Tablets leave a press through two sheet-metal chutes that slope down at 28° through its deck, and each chute is held near its mouth by one small support beside its upright wall. With the deck's top face and the outside of that wall as datums, two M6 threads in the plate under the 1.5 mm deck lie 20 mm out from the wall and 20 mm apart; from midway between them, the wall has 5.5 mm holes at 4 mm uphill, 25 mm high, and at 10 mm downhill, 19 mm high. The longer chute weighs about 2 kg with its centre of mass 350 mm farther downhill, the place is dusty and wiped clean, and 120 supports are needed a year.

A solid block does this job with two cuts and four holes. It is sawn 36 mm long from 30 mm square stainless 304 bar, which needs no milling and does not rust when it is wiped down.

Two 6.6 mm holes run straight down for the M6 screws into the plate. Two M5 threads in the side face take the chute's wall. With two of them the chute cannot swing about a single screw: its weight gives 2 × 9.81 × 0.35 = 6.9 N·m, and over their 15.2 mm spacing that is about 450 N a screw, which is little for M5.

The M5 threads are 11 mm deep, and their core holes end 3.3 mm before the upright holes, so the two pairs never meet. The 30 mm height leaves 5 mm above the centre of the higher thread.

CAD program (build123d, mm):

```python
"""Chute lug."""

from build123d import *

UP, DOWN = Vector(0, 0, 1), Vector(0, 0, -1)
REAR = Vector(0, 1, 0)
STANDING = (Align.CENTER, Align.CENTER, Align.MIN)
CUT = Mode.SUBTRACT
CLEAR = {3: 3.4, 4: 4.5, 5: 5.5, 6: 6.6, 8: 9, 10: 11, 12: 13.5, 16: 17.5, 20: 22}  # ISO 273
PITCH = {3: 0.5, 4: 0.7, 5: 0.8, 6: 1, 8: 1.25, 10: 1.5, 12: 1.75, 16: 2, 24: 3, 36: 4}
LUG_SCREWS, LUG_SIDE_SCREWS = [(-10, 20), (10, 20)], [(-4, 25), (10, 19)]


def along(point, way, across=None):
    """The place at point whose z runs along way."""
    return Plane(origin=point, z_dir=way, x_dir=across).location


def at_z(points, z):
    return [(x, y, z) for x, y in points]


def at_y(points, y):
    return [(x, y, z) for x, z in points]


def block(x, y, z, mode=Mode.ADD):
    """A box between two values on each axis."""
    with Locations((sum(x) / 2, sum(y) / 2, sum(z) / 2)):
        Box(abs(x[1] - x[0]), abs(y[1] - y[0]), abs(z[1] - z[0]), mode=mode)


def boss(diameter, points, length, way=UP, mode=Mode.ADD):
    with Locations(*[along(point, way) for point in points]):
        Cylinder(diameter / 2, length, align=STANDING, mode=mode)


def drill(diameter, points, depth, way=DOWN):
    boss(diameter, points, depth, way, CUT)


def core_size(d, pitch=None):
    return round(d - (pitch or PITCH[d]) + 0.01, 1)


def sink(points, way, *profile):
    """A round hole with that (radius, depth) profile at each point."""
    with BuildPart() as hole:
        revolve(half_section((0, 0), *profile, (0, profile[-1][1])))
    with Locations(*[along(point, way) for point in points]):
        add(hole.part, mode=CUT)


def tap(d, points, depth, way=DOWN):
    """A blind thread; its core hole goes three pitches deeper."""
    sink(points, way, (d / 2, 0), (d / 2, depth), (core_size(d) / 2, depth), (core_size(d) / 2, depth + 3 * PITCH[d]))


def outline(points, plane=Plane.XY):
    """A polygon; a third number rounds that corner, or chamfers it if it is negative."""
    if sum(a[0] * b[1] - b[0] * a[1] for a, b in zip(points, [*points[1:], points[0]])) < 0:
        points = points[::-1]
    with BuildSketch(plane) as sketch:
        Polygon(*[point[:2] for point in points], align=None)
        for u, v, size in [point for point in points if any(point[2:])]:
            (fillet if size > 0 else chamfer)(sketch.vertices().sort_by_distance((u, v, 0))[0], abs(size))
    return sketch.sketch


def half_section(*points):
    """The (radius, z) outline of a turned piece."""
    return outline(list(points), Plane.XZ)


with BuildPart() as lug:
    block((-18, 18), (0, 30), (0, 30))
    drill(CLEAR[6], at_z(LUG_SCREWS, 30), 30)
    tap(5, at_y(LUG_SIDE_SCREWS, 0), 11, REAR)

result = lug.part
```
